Needed: the large gear of a small drone's rotor drive, 400,000 a year. It takes 8.8 N mm at 7,600 rpm from a brass pinion of 9 teeth (module 0.3, 20°, profile shift +0.3, 3.48 mm over the tips) and turns the rotor shaft at a seventh of the pinion's speed.

Heights are measured down from the lower face of the shaft's lower ball bearing. The shaft is 3 mm steel and ends at 4.5 mm; its last 4 mm are knurled. The pinion spans 0.2 to 3.6 mm, 10.84 mm from the shaft's axis, of which 0.04 mm is play. The bearing's inner ring is 4.3 mm across, and only that ring may be touched. The rotor's lift, 0.8 N, reaches the bearing through your part.

Posts stand round it at a radius of 9.9 mm. A floor lies at 3.8 mm, with a 6.4 mm hole round the shaft. The drive runs dry, and some dust gets in.

The speed ratio asks for 63 teeth. With a shift of −0.3 to match the pinion they measure 19.3 mm over the tips, inside the posts. Acetal runs dry against brass and moulds accurately. Teeth and bore are formed in the same mould half, so they run true to each other.

The tooth force is 8.8 / 9.45 = 0.93 N, so a face of 2.4 mm is ample. I thin the teeth by 0.07 mm for backlash.

To keep shrinkage even, the web is 1 mm, about as thick as the rim under the teeth. Six 3.6 mm holes take weight out of it.

The hub is 5.2 mm across and runs the full 4.5 mm to the shaft's end, into the hole in the floor, for the longest grip. Its bore of 2.92 mm presses onto the knurl. At the top it tapers to 4.3 mm, so the lift goes into the bearing's inner ring and nothing rubs on the outer one.

The part in CadQuery (millimetres):

```python
"""Main gear. z points up, and the lower face of the shaft's lower bearing lies at z = PLATE_Z (17.3), not at 0."""

import math
import cadquery as cq

MODULE = 0.3
PRESSURE_ANGLE = 20
GEAR_TEETH = 63
SHIFT = 0.3
BACKLASH = 0.07
GEAR_Z, GEAR_FACE, GEAR_WEB, GEAR_RIM_R = 14.2, 2.4, 1.0, 8.0
GEAR_HUB_D, GEAR_HUB_Z, GEAR_BORE, GEAR_HOLES, GEAR_HOLE_D, GEAR_HOLE_R = 5.2, 12.8, 2.92, 6, 3.6, 5.3
INNER_RING_D = 4.3
PLATE_Z = 17.3


def tip_radius(teeth, shift):
    return MODULE * (teeth / 2 + 1 + shift)


def gear_outline(workplane, teeth, shift, backlash):
    """Involute teeth, one of them on +x."""
    pressure = math.radians(PRESSURE_ANGLE)
    pitch, tip = MODULE * teeth / 2, tip_radius(teeth, shift)
    base, root = pitch * math.cos(pressure), tip - 2.25 * MODULE
    involute = lambda angle: math.tan(angle) - angle
    half = lambda r: (MODULE * (math.pi / 2 + 2 * shift * math.tan(pressure)) - backlash) / (2 * pitch) + involute(pressure) - involute(math.acos(min(base / r, 1)))
    at = lambda r, angle: (r * math.cos(angle), r * math.sin(angle))
    radii = [max(base, root) + (tip - max(base, root)) * k / 2 for k in range(3)]
    step = 2 * math.pi / teeth
    outline = workplane.moveTo(*at(radii[0], -half(radii[0])))
    for tooth in range(teeth):
        middle = step * tooth
        rising = [at(r, middle - half(r)) for r in radii]
        falling = [at(r, middle + half(r)) for r in radii[::-1]]
        outline = (
            outline.threePointArc(rising[1], rising[2])
            .lineTo(*falling[0])
            .threePointArc(falling[1], falling[2])
        )
        if tooth < teeth - 1:
            outline = outline.lineTo(*at(radii[0], middle + step - half(radii[0])))
    return outline.close()


gear = gear_outline(cq.Workplane("XY", origin=(0, 0, GEAR_Z)), GEAR_TEETH, -SHIFT, BACKLASH).extrude(GEAR_FACE)
for z in (GEAR_Z, GEAR_Z + (GEAR_FACE + GEAR_WEB) / 2):
    gear = gear.cut(cq.Workplane("XY", origin=(0, 0, z)).circle(GEAR_RIM_R).extrude((GEAR_FACE - GEAR_WEB) / 2))

hub = cq.Workplane("XY", origin=(0, 0, GEAR_HUB_Z)).circle(GEAR_HUB_D / 2).extrude(GEAR_Z + GEAR_FACE - GEAR_HUB_Z)
gear = (
    gear.union(hub)
    .faces("|Z")
    .filter(lambda face: GEAR_Z + 0.1 < face.Center().z < GEAR_Z + GEAR_FACE - 0.1)
    .edges()
    .fillet(GEAR_WEB / 4)
)

# the nose bears on the bearing's inner ring only
nose = cq.Solid.makeCone(
    GEAR_HUB_D / 2, INNER_RING_D / 2, PLATE_Z - GEAR_Z - GEAR_FACE, pnt=cq.Vector(0, 0, GEAR_Z + GEAR_FACE)
)

result = (
    gear.union(nose)
    .faces(">Z")
    .workplane(origin=(0, 0, PLATE_Z))
    .cskHole(GEAR_BORE, GEAR_BORE + 0.4, 60)
    .polarArray(GEAR_HOLE_R, 0, 360, GEAR_HOLES)
    .hole(GEAR_HOLE_D)
)
```
